At the back of a robot joint, something has to hold the encoder's read head, a small bearing and the motor's drive board above the brake, all true to the joint's axis. 4,000 a year, in a closed housing 92 mm across inside.

Zero is the upper face of the motor's rear plate, whose rim is 84 mm across, 3 mm thick and closely turned. Four M3 threads lie below it on a 78 mm circle at 45°. The brake, 60 mm across, reaches up to 17.5 mm, and a 44 mm encoder ring to 25.3 mm. The read head, 57 mm across and 1.6 mm thick, must hang 0.6 mm above that ring, on two screws 52 mm apart. A 21 x 4 mm bearing starts at 28 mm. Above, the board needs three M3 threads at 24 mm radius, and its power stage needs cooling and earth through this part. Leads pass on one side, up to 20 mm wide.

The read head's gap is only 0.6 mm, so its seat, the bearing's bore and the fit on the rear plate must share one axis. I turn all three in one chucking, as a cup from 6061-T6 bar. A flat plate on loose pillars would add four lengths and four joints to that chain.

A skirt 2 mm deep slips over the 84 mm rim and centres the cup. Slots 47 mm wide are then milled through its side both ways, which leaves four legs at the screws and opens the space round the brake for leads. The outside is 87 mm, inside the 92 mm room.

The deck is 5 mm thick over the read head, enough for the 4 mm bearing. Deep counterbores in the legs let 30 mm screws reach the housing. A notch 20 mm wide passes the leads. The metal stays bare: it carries the earth, and its flat deck takes the board's heat through a soft pad.

The model, in FreeCAD:

```python
"""Large encoder plate, in the joint's coordinates: the brief's zero, the upper face of the rear plate's rim, lies at z = 67.5."""

import math
import FreeCAD as App
import Part
from FreeCAD import Vector

REGISTER_FIT = 0.01  # of the pilots and seats that centre gear, shaft and encoders
EASE = 0.3
M3 = 3
M3_CLEAR = 3.4
FRONT_BEARING_Z, BEARING_WIDTH = 24.5, 7
END_TURNS = 4
PLATE_RIM = 3
WAVE_WASHER = 1
BRAKE_LENGTH = 14
RING_WEB, RING_THICK = 2.5, 1.8  # of the motor's encoder ring, and of the output's
SHAFT_NUT = 2.5
LEG_ANGLES = [45, 135, 225, 315]  # the encoder plate stands on four legs
LEG_SKIRT, LEG_SKIRT_WALL, LEG_GRIP = 2, 1.5, 24.5
READER_THICK, READER_GAP, READER_RECESS = 1.6, 0.6, 1
READER_ANGLES = [90, 270]
ENCODER_PLATE_THICK = 5
BOARD_HOLE_R = 24
BOARD_ANGLES = [60, 180, 300]
NOTCH_WIDTH = 20  # way for the leads, on the side of the port
NOTCH_R = 27
NOTCH_CORNER = 3.2

# One size of joint. Z runs from the housing's output face to the cap, X toward the port.
stator_d = 70
rotor_seat = 20
tube_bearing_d = 21
ring_d = 44

leg_r = stator_d / 2 + 4
leg_side = leg_r * math.sqrt(0.5) - 4
plate_d = stator_d + 14
legs_d = plate_d + 2 * LEG_SKIRT_WALL
reader_screw_r = ring_d / 2 + 4
reader_d = 2 * reader_screw_r + 5
stack_z = FRONT_BEARING_Z + BEARING_WIDTH + 1 + END_TURNS
rear_bearing_z = stack_z + rotor_seat + END_TURNS + 1
motor_end_z = rear_bearing_z + 3
brake_z = rear_bearing_z + BEARING_WIDTH + WAVE_WASHER + 1.5
ring_z = brake_z + BRAKE_LENGTH + 0.5
shaft_end_z = ring_z + RING_WEB + SHAFT_NUT
output_ring_z = shaft_end_z + 0.5
ring_top_z = output_ring_z + RING_THICK
encoder_plate_z = ring_top_z + READER_GAP + READER_THICK
deck_z = encoder_plate_z + ENCODER_PLATE_THICK


def polar(r, angle, z=0):
    a = math.radians(angle)
    return Vector(r * math.cos(a), r * math.sin(a), z)


def on_circle(r, z, angles):
    return [polar(r, a, z) for a in angles]


def holes(places, d, depth):
    """Equal holes, each going down its place's Z."""
    return [Part.makeCylinder(d / 2, depth + 0.5, p - Vector(0, 0, depth)) for p in places]


def notch(r, width):
    """A way for leads, open toward +X."""
    box = Part.makeBox(40, width, 400, Vector(r, -width / 2, -200))
    upright = [e for e in box.Edges if abs(e.CenterOfMass.z) < 1e-6]
    return box.makeFillet(NOTCH_CORNER, upright)


def encoder_plate_holes():
    mouths = on_circle(leg_r, deck_z, LEG_ANGLES)
    plate_screws = holes(mouths, M3_CLEAR, deck_z - motor_end_z - PLATE_RIM + 0.5)
    counterbores = holes(mouths, 6, deck_z - motor_end_z - LEG_GRIP)
    spacers_and_reader = holes(on_circle(BOARD_HOLE_R, deck_z, BOARD_ANGLES) + on_circle(reader_screw_r, deck_z, READER_ANGLES),
                               M3, ENCODER_PLATE_THICK + READER_RECESS + 1)
    return plate_screws + counterbores + spacers_and_reader


def encoder_plate_outline():
    """A cup: the skirt that goes over the rear plate's rim, the recess of the reader and the bearing's bore are turned in one chucking."""
    seat, recess, inner, skirt, r = (tube_bearing_d + REGISTER_FIT) / 2, reader_d / 2, stator_d / 2, plate_d / 2, legs_d / 2
    z, foot = encoder_plate_z, motor_end_z + PLATE_RIM
    return [(skirt + EASE, foot - LEG_SKIRT), (r, foot - LEG_SKIRT), (r, deck_z), (seat + EASE, deck_z), (seat, deck_z - EASE), (seat, z), (recess, z),
            (recess, z - READER_RECESS), (inner, z - READER_RECESS), (inner, foot), (skirt, foot), (skirt, foot - LEG_SKIRT + EASE)]


points = [Vector(r, 0, z) for r, z in encoder_plate_outline()]
profile = Part.Face(Part.makePolygon(points + points[:1]))
piece = profile.revolve(Vector(0, 0, 0), Vector(0, 0, 1), 360)

length, width = legs_d + 2, 2 * leg_side
gap = Part.makeBox(length, width, encoder_plate_z, Vector(-length / 2, -width / 2, -READER_RECESS))
gap = gap.fuse(Part.makeBox(width, length, encoder_plate_z, Vector(-width / 2, -length / 2, -READER_RECESS)))
piece = piece.cut(gap.removeSplitter())

piece = piece.cut(notch(NOTCH_R, NOTCH_WIDTH))
for hole in encoder_plate_holes():
    piece = piece.cut(hole)

result = piece.removeSplitter()
Part.show(result)
```
